In a robot's wrist, a hollow drive shaft of 25 mm diameter ends in a mitre gear. Design the part that carries the shaft's front end. The datum is the forearm's front face.

- Forearm: a bore of 78 mm, 25 mm deep, and twelve M10 threads on a circle of 132 mm. A 6 mm pin on the same circle, midway between two threads, sets the wrist's angle.
- Wrist body: its face is at 8 mm, with a bore of 84 mm, 10 mm deep. Its bolts go through to the forearm. Its neck is at least 78 mm wide inside.
- The gear's back is at 172 mm, with a 2 mm ring before it. Its teeth push sideways with 1.4 kN at peak, at about 195 mm.
- The shaft is held lengthwise here, at up to 1,300 rpm.
- Grease in the wrist must not enter the forearm.
- 300 a year.

Two bearings within the forearm's bore would leave the gear hanging out by some 170 mm. So the part is a flange with a long nose that carries a 6005 bearing at each end, 172 mm apart. The front one is only about 32 mm behind the teeth, and bears some 1.6 kN at peak.

The nose tapers from 62 to 60 mm outside, with a 38 mm bore. Under that force it bends by about 0.015 mm, so the mesh stays true. In aluminium it would be three times as much, hence C45.

Everything is round and turned. Spigots of 78 and 84 mm centre forearm and wrist on each other through the 8 mm flange. It has twelve 11 mm holes for the bolts and one of 6.2 mm for the pin. The rear bearing sits between a shoulder and a circlip groove, and the front one against a shoulder; together they hold the shaft lengthwise. In front of the rear one, a 40 mm seat takes the shaft seal that holds the grease back.

The model, in FreeCAD:

```python
"""Bearing cartridge."""

import math

import FreeCAD as App
import Part
from FreeCAD import Vector

CLEAR = {3: 3.4, 4: 4.5, 5: 5.5, 6: 6.6, 8: 9, 10: 11, 12: 13.5, 16: 17.5, 20: 22}
LEAD_IN = 0.8
SEAT_PLAY = 0.06


def polar(r, angle):
    return r * math.cos(math.radians(angle)), r * math.sin(math.radians(angle))


def circle(r, count, start=0):
    return tuple(polar(r, start + k * 360 / count) for k in range(count))


WRIST_BOLTS, WRIST_PIN = circle(66, 12, 15), ((66, 0),)  # the pin clocks the wrist to the forearm
CARTRIDGE_FLANGE, CARTRIDGE_NOSE = 8, 170
CARTRIDGE_PROFILE = ((23.5, -20, -LEAD_IN), (39 - SEAT_PLAY, -20, -LEAD_IN), (39 - SEAT_PLAY, 0), (77, 0, -0.5), (77, CARTRIDGE_FLANGE, -0.5), (42 - SEAT_PLAY, CARTRIDGE_FLANGE), (42 - SEAT_PLAY, 16, -LEAD_IN), (31, 16, 4),
                     (30, CARTRIDGE_NOSE, -1), (23.5, CARTRIDGE_NOSE, -LEAD_IN), (23.5, CARTRIDGE_NOSE - 12), (19, CARTRIDGE_NOSE - 12), (19, 6), (20, 6), (20, -2, -0.5), (23.5, -2))
CIRCLIP_GROOVE = (24.75, -15.85, -14)  # DIN 472, 47 x 1.75
CARTRIDGE_HOLES = ((WRIST_BOLTS, CLEAR[10]), (WRIST_PIN, 6.2))


def outline(points):
    """A face in the XZ plane from points (radius, height). A point's third number rounds its corner, or chamfers it if negative."""
    ends = []
    for before, here, after in zip((points[-1], *points), points, (*points[1:], points[0])):
        p, size = Vector(here[0], 0, here[1]), here[2] if len(here) > 2 else 0
        u = (Vector(before[0], 0, before[1]) - p).normalize()
        v = (Vector(after[0], 0, after[1]) - p).normalize()
        if size > 0:
            half = u.getAngle(v) / 2
            middle = p + (u + v).normalize() * (size * (1 / math.sin(half) - 1))
            ends.append((p + u * (size / math.tan(half)), middle, p + v * (size / math.tan(half))))
        elif size < 0:
            ends.append((p - u * size, p - v * size))
        else:
            ends.append((p,))
    edges = []
    for a, b in zip(ends, (*ends[1:], ends[0])):
        if len(a) == 3:
            edges.append(Part.Arc(*a).toShape())
        elif len(a) == 2:
            edges.append(Part.LineSegment(*a).toShape())
        edges.append(Part.LineSegment(a[-1], b[0]).toShape())
    return Part.Face(Part.Wire(edges))


def bore(all_holes):
    return [Part.makeCylinder(d / 2, CARTRIDGE_FLANGE + 4, Vector(x, y, -2)) for at, d in all_holes for x, y in at]


part = outline(CARTRIDGE_PROFILE).revolve(Vector(0, 0, 0), Vector(0, 0, 1), 360)

radius, low, high = CIRCLIP_GROOVE
part = part.cut(Part.makeCylinder(radius, high - low, Vector(0, 0, low)))
part = part.cut(bore(CARTRIDGE_HOLES))

result = part
Part.show(result)
```
